Two fingers on each of two robot grippers end in a flat tip that presses on the object, so 200 tips are needed a year. The tip is fixed to a post, 14 mm wide, by two M3 × 12 screws that come through from behind, 8 mm apart, and have 4 mm left for the tip. The post ends 5 mm beyond the screws' line. The gripping face should be at least 20 mm wide and reach 30 mm beyond that line, and a rubber pad is bonded to it. An object can push with up to 240 N at the very end of the tip. Labs will want to replace tips with their own.

The tip is a short cantilever. It leaves the post 5 mm past the screws and ends 31 mm past them, so 240 N acts on a 26 mm arm and bends it with 6.2 Nm. On a section of 22 × 5.5 mm that gives 56 MPa and a deflection below 0.1 mm. 7075 bears this many times over, and the tip stays thin enough to enter narrow gaps.

The shape is a plain plate, 22 × 37 × 5.5 mm, with corners of 2 mm radius, milled from bar. A lab can copy it easily. The front is one flat face for the pad's bond.

Two M3 threads, 4 mm either side of the middle and 6 mm from the lower edge, go right through. The screws use 4 mm of the 5.5, so their ends stay below the face and don't lift the pad. Under the end load each pulls with about 620 N, which that length of thread in 7075 holds.

The model, in CadQuery:

```python
"""Fingertip, where it stands on the open gripper: z = 0 is the gripper's mounting face, x = 0 is midway between the two fingers.
The screws' line is at z = 129, the tip's end at z = 160, and the face for the pad looks toward -x."""

import cadquery as cq

OPENING = 85
TIP_W = 22
TIP_T = 5.5
TIP_Z = (123, 160)
PAD_T = 1.5
TIP_SCREWS = [(4, 129), (-4, 129)]

TIP_X = OPENING / 2 + PAD_T

tip = (
    cq.Workplane("YZ", origin=(TIP_X, 0, 0))
    .center(0, sum(TIP_Z) / 2)
    .rect(TIP_W, TIP_Z[1] - TIP_Z[0])
    .extrude(TIP_T)
    .edges("|X")
    .fillet(2)
    .faces(">X")
    .workplane(origin=(0, 0, 0))
    .pushPoints(TIP_SCREWS)
    .hole(3)  # threads at their major diameter
)

result = tip
```
